Each axis of a cutting gantry has a motor unit that springs hold toward a rack. This part carries the unit. Datum: pinion axis, Z = 0 at this part's underside, rack toward +X.

- Reducer on top: 57 square, pilot 38.1, M5 threads on a 47.14 square.
- Two fixed 8 mm shafts along X at Y ±42, Z 7. Bushes: four, 10 outside, 8 long.
- Surrounding frame: inside faces X −33 and 18, Y ±54; its front is open over Y ±34.
- Springs, 12 outside, round the shafts from X −33 to −3, 74 N each.
- In mesh it must stand 1 clear of the frame's front. It can retreat 3 and then meets the frame's back.
- A plate lies 1 below it.
- Pinion load, 21 below the underside: 400 N along Y, 146 N toward −X.
- 600 a year; iron dust.

The shafts lie 7 mm up, so a 14 mm plate puts them at mid-thickness and leaves 2 mm of metal above and below each 10 mm bush seat. The body is 60 square: it carries the whole reducer flange, and its back edge at X −30 gives exactly 3 mm of retreat.

A cross bar, 100 mm wide, forms the two ears. It runs from X −3, where the springs press, to X 17, 1 mm short of the frame. Its 20 mm length takes two bushes per shaft, one at each end. The 400 N on the pinion acts 28 mm below the shafts; spread over their 84 mm spacing, that adds 133 N to each.

With only 1 mm underneath, the four M5 heads are counterbored 5.5 mm deep from below. Bores from above, below and the side make this a milled piece in 6061-T6. The bush seats are reamed in a jig, so that both shafts run parallel.

The part in CadQuery (millimetres):

```python
"""Motor slide."""

import cadquery as cq

SIDES = (-1, 1)
CLEARANCE = {3: 3.4, 4: 4.5, 5: 5.5, 6: 6.6, 8: 9, 10: 11}  # ISO 273, medium
COUNTERBORE = {3: (6.5, 3.5), 5: (9.5, 5.5), 6: (11, 6.5)}
NEMA_HOLES = 47.14
NEMA_PILOT = 38.1
NEMA_SCREWS = [(a * NEMA_HOLES / 2, b * NEMA_HOLES / 2) for a in SIDES for b in SIDES]
FRAME_FRONT = 28
FRAME_BAR = 10
SLIDE_W = 60
SLIDE_T = 14
SLIDE_LIFT = 1
SLIDE_HALF = 50
EAR_L, EAR_GAP = 20, 1  # the ears stand off the frame, so that the springs seat the pinion in its rack
EAR_FRONT = FRAME_FRONT - FRAME_BAR - EAR_GAP
SHAFT_Y = 42
SHAFT_Z = 8
SLIDE_BUSH = (8, 10, 8)

ears = (
    cq.Workplane("XY", origin=(EAR_FRONT - EAR_L / 2, 0, 0))
    .box(EAR_L, 2 * SLIDE_HALF, SLIDE_T, centered=(True, True, False))
    .edges("|Z")
    .fillet(2)
)

slide = (
    cq.Workplane("XY")
    .box(SLIDE_W, SLIDE_W, SLIDE_T, centered=(True, True, False))
    .edges("|Z")
    .fillet(2)
    .union(ears)
)

# the inner corners between the ears and the plate
slide = (
    slide.edges("|Z")
    .filter(lambda e: abs(abs(e.Center().y) - SLIDE_W / 2) < 0.01 and abs(e.Center().x) < EAR_FRONT + 1)
    .fillet(3.5)
)

# motor pilot and screws, counterbored from below
slide = (
    slide.faces("<Z")
    .workplane(origin=(0, 0, 0))
    .hole(NEMA_PILOT)
    .faces("<Z")
    .workplane(origin=(0, 0, 0))
    .pushPoints(NEMA_SCREWS)
    .cboreHole(CLEARANCE[5], *COUNTERBORE[5])
)

# bush bores along the ears
bores = (
    cq.Workplane("YZ", origin=(EAR_FRONT, 0, 0))
    .pushPoints([(s * SHAFT_Y, SHAFT_Z - SLIDE_LIFT) for s in SIDES])
    .circle(SLIDE_BUSH[1] / 2)
    .extrude(-(EAR_L + 1))
)

result = slide.cut(bores)
```
